A battery holder sits on the back of a wooden robot, where the side walls stand proud of the rear panel. This part fills the recess so that the holder has a flat seat.

Datum: x from the middle, z from the table.

- Recess: 2.5 deep, between wall faces at x = ±26.5. Each wall, 2.5 thick, has a sprung notch open to the rear, 8.5 high and 2.5 deep, at z = 39.4.
- Holder: 57 × 31.5, centred at z = 54, with 2.3 mm screws at x = ±20. The panel behind has 1.8 mm pilots there.
- Two screw heads, 3.7 across and 1.3 high, stand out of that panel at x = -12.85, z = 49 and 54.
- A fuse, 13 × 6, is glued on below the holder at x = 14.5, z = 34.75.
- Holder and cells weigh about 55 g.
- 30,000 a year, fitted by children.

A recess 2.5 mm deep calls for a board of the same 2.5 mm plywood as the walls. It then lies flush with their rear edges, and the holder rests on both. Cutting is by laser.

The board is 52.8 mm wide, 0.1 mm clear of each wall, and runs from z = 33 to 62. That backs the holder's screws and most of the fuse. A tab 8.58 mm high at each side reaches out to x = ±29 into the walls' sprung notches, which keep the board in place while the holder is screwed on. The tab is 0.04 mm over at each edge, so it presses the notch's sides apart and they grip it. At the notch's own 8.5 mm nothing would be sprung and the board could drop out.

Pilots of 1.8 mm at x = ±20 line up with those in the panel behind, and each screw bites into both layers. A slot 4.5 mm wide and 9.5 mm long clears the two screw heads by 0.4 mm at each side.

The part in CadQuery (millimetres):

```python
"""Battery board. Packs the holder out to the rear edges of the side walls.

Drawn flat: x points to the robot's left, y is the height above the table, and z runs forward from the board's rear face.
"""

import cadquery as cq

PLY = 2.5  # basswood craft plywood
TAB = 8.5  # height of the walls' sprung notches
TAB_GRIP = 0.08  # the tabs are so much higher than their notches
PILOT = 1.8
IN_X = 26.5
OUT_X = IN_X + PLY
BOARD_TAB_Z = 39.4
BOARD_Z = (33, 62)
GEARBOX_T = 19
MOTOR_X = 2.5
BRACKET_Z = 51.5
BRACKET_WALL = 1.5
BRACKET_FOOT = 7.2
BRACKET_PITCH = 5
BRACKET_BOSS_D = 4.8
BRACKET_IN = GEARBOX_T / 2 + 0.25
BRACKET_SCREW_X = BRACKET_BOSS_D / 2 + 0.7 - (BRACKET_IN + BRACKET_WALL + BRACKET_FOOT)
HOLDER_Z = 54
HOLDER_SCREW_X = 20  # the holder's outer holes

tabs = cq.Workplane("XY", origin=(0, BOARD_TAB_Z, 0)).box(
    2 * OUT_X, TAB + TAB_GRIP, PLY, centered=(True, True, False)
)

result = (
    cq.Workplane("XY", origin=(0, BOARD_Z[0], 0))
    .box(2 * IN_X - 0.2, BOARD_Z[1] - BOARD_Z[0], PLY, centered=(True, False, False))
    .edges("|Z")
    .fillet(1)
    .union(tabs)
    .faces(">Z")
    .workplane(origin=(0, 0, 0))
    .pushPoints([(-HOLDER_SCREW_X, HOLDER_Z), (HOLDER_SCREW_X, HOLDER_Z)])
    .hole(PILOT)
    # Room for the two screw heads that stand out of the panel behind
    .faces(">Z")
    .workplane(origin=(0, 0, 0))
    .pushPoints([(MOTOR_X + BRACKET_SCREW_X, BRACKET_Z)])
    .slot2D(BRACKET_PITCH + 4.5, 4.5, 90)
    .cutThruAll()
)
```
